Please design the base of a desk stand for a microphone. Measure from the point on the desk under the microphone's axis.

A 3/8-16 stud stands upright 67 mm behind that point. Its thread starts 69.5 mm above the desk, at your top face. Below that face it has a neck 1.6 mm long, then a knurled and grooved shank, 12 mm across and 5.8 long. The stud carries 0.51 kg. At worst, that mass is centred 40 mm behind the datum and 165 mm up, and the stand must not tip on a slope of 8 degrees. A hand on the microphone can also push the foot of the stud's thread forward with 21 N and bend it forward with 3 N m.

Underneath goes a rubber pad 1 mm thick, half of it proud: a 96 mm disc with a tail 15 mm wide that ends 52 mm behind the datum. Stay within 120 mm of width. We make 200,000 a year, for indoor use.

The base has to be heavy, low and stiff, so it is one zinc die casting. The disc, 100 mm across and 4.5 thick, is left solid and weighs about 210 g. The same shape in aluminium would tip at 6 to 7 degrees.

A neck runs back from the disc and bends up into an upright 19.5 mm wide and 4.5 thick. Near the foot of its slot, about 10.7 mm of width is left, and (3,000 + 21 × 48) / (10.7 × 4.5² / 6) = 111 MPa, about half of zinc's yield.

The boss on top is 23.5 mm across and 10.5 high. It is cast round the stud's shank, with nearly 6 mm of zinc on each side and 3 mm below. The 1.6 mm recess at its top is where the die seals on the stud's shoulder.

Disc, slot and boss have 1 to 2 degrees of draft. The pad's recess is 0.5 mm deep and 0.4 mm larger than the pad all round.

CAD program (FreeCAD, mm):

```python
"""Base. The disc is solid, as ballast."""

import math

import FreeCAD as App
import Part
from FreeCAD import Vector

base_d, plate_t, plate_draft, edge_r = 100, 4.5, 2, 0.5
pad_d, pad_t, pad_sunk, pad_tail_y, pad_tail_w = 96, 1, 0.5, 52, 15
arm_y, arm_w, bend_r = 67, 19.5, 12
slot_w, slot_l, slot_z = 8.5, 37.5, 36.2
boss_d, boss_z, boss_h = 23.5, 59, 10.5
base_z = pad_t - pad_sunk
boss_top = boss_z + boss_h
stud_sunk, shank_d, shank_l = 1.6, 12, 5.8
anchor_d, anchor_w, anchor_z = 10.5, 1.5, -5  # the groove in the shank that the zinc fills


def drafted(arcs, height, draft):
    """A solid on XY that narrows upwards by the draft angle.

    The outline runs counterclockwise through arcs of (x, y, radius, start angle, end angle),
    with straight lines across the gaps. Hollow arcs run clockwise.
    """
    wires = []
    for z in (0, height):
        inset = z * math.tan(math.radians(draft))
        curves = []
        for x, y, radius, start, end in arcs:
            radius += -inset if end > start else inset
            angles = [math.radians(a) for a in (start, (start + end) / 2, end)]
            curves.append([Vector(x + radius * math.cos(a), y + radius * math.sin(a), z) for a in angles])
        edges = []
        for points, following in zip(curves, curves[1:] + curves[:1]):
            edges.append(Part.Arc(*points).toShape())
            if points[2].distanceToPoint(following[0]) > 1e-6:
                edges.append(Part.makeLine(points[2], following[0]))
        wires.append(Part.Wire(edges))
    return Part.makeLoft(wires, True, True)


def pad_outline(play=0):
    """A disc with a tail under the neck, which keeps the stand up when the microphone leans back."""
    pad_r, tail_x, tail_y, corner_r = pad_d / 2 + play, pad_tail_w / 2 + play, pad_tail_y + play, 2
    root_x = tail_x + corner_r
    root_y = math.sqrt((pad_r + corner_r) ** 2 - root_x**2)
    root_a = math.degrees(math.atan2(root_y, root_x))
    return [
        (0, 0, pad_r, 180 - root_a, 360 + root_a),
        (root_x, root_y, corner_r, 180 + root_a, 180),
        (tail_x - corner_r, tail_y - corner_r, corner_r, 0, 90),
        (-tail_x + corner_r, tail_y - corner_r, corner_r, 90, 180),
        (-root_x, root_y, corner_r, 0, -root_a),
    ]


r, bend_y = base_d / 2, arm_y - plate_t / 2 - bend_r
neck_r = (bend_y**2 + (arm_w / 2) ** 2 - r**2) / (base_d - arm_w)
neck_x = arm_w / 2 + neck_r
neck_a = math.degrees(math.atan2(bend_y, neck_x))

# disc and neck, drafted all round and cut off square where the bend starts
base = drafted(
    [
        (0, 0, r, 180 - neck_a, 360 + neck_a),
        (neck_x, bend_y, neck_r, 180 + neck_a, 180),
        (-neck_x, bend_y, neck_r, 0, -neck_a),
    ],
    plate_t,
    plate_draft,
).translated(Vector(0, 0, base_z))
top = max(base.Faces, key=lambda f: f.CenterOfMass.z)
base = base.makeFillet(edge_r, [e for e in top.Edges if e.CenterOfMass.y < bend_y - 0.1])

# bend and arm
bend_h = plate_t + bend_r
bend_axis = Vector(0, bend_y, base_z + bend_h), Vector(1, 0, 0)
end = Part.Face(max(base.Faces, key=lambda f: f.CenterOfMass.y).OuterWire)
bend = end.revolve(*bend_axis, 90)
arm = end.rotated(*bend_axis, 90).extrude(Vector(0, 0, boss_z - base_z - bend_h))
base = base.multiFuse([bend, arm]).removeSplitter()

slot_y = (slot_l - slot_w) / 2
slot = drafted(
    [(0, slot_y, slot_w / 2, 0, 180), (0, -slot_y, slot_w / 2, 180, 360)],
    plate_t,
    -plate_draft,
)
slot.Placement = App.Placement(
    Vector(0, arm_y - plate_t / 2, slot_z), App.Rotation(Vector(1, 0, 0), -90)
)
base = base.cut(slot)

boss_top_r = boss_d / 2 - boss_h * math.tan(math.radians(1))
boss = Part.makeCone(boss_d / 2, boss_top_r, boss_h, Vector(0, arm_y, boss_z))
base = base.fuse(boss).removeSplitter()
base = base.makeFillet(edge_r, [e for e in base.Edges if e.BoundBox.ZMin > boss_top - 0.1])
arm_top = App.BoundBox(
    -arm_w / 2 - 0.5, arm_y - plate_t / 2 - 0.5, boss_z - 0.1,
    arm_w / 2 + 0.5, arm_y + plate_t / 2 + 0.5, boss_z + 0.1,
)
base = base.makeFillet(edge_r, [e for e in base.Edges if arm_top.isInside(e.BoundBox)])

# the stud is cast in, under a recess where the die seals on its shoulder
s, foot = shank_d / 2, -stud_sunk - shank_l
stud_profile = [
    (0, foot),
    (s - 0.4, foot),
    (s, foot + 0.7),
    (s, anchor_z),
    (anchor_d / 2, anchor_z),
    (anchor_d / 2, anchor_z + anchor_w),
    (s, anchor_z + anchor_w),
    (s, -stud_sunk),
    (s + 0.3, 0),
    (0, 0),
    (0, foot),
]
stud_pocket = (
    Part.Face(Part.makePolygon([Vector(x, 0, z) for x, z in stud_profile]))
    .revolve(Vector(0, 0, 0), Vector(0, 0, 1), 360)
    .translated(Vector(0, arm_y, boss_top))
)
base = base.cut(stud_pocket)

# recess for the pad
result = base.cut(drafted(pad_outline(0.4), pad_sunk, 10).translated(Vector(0, 0, base_z)))
Part.show(result)
```
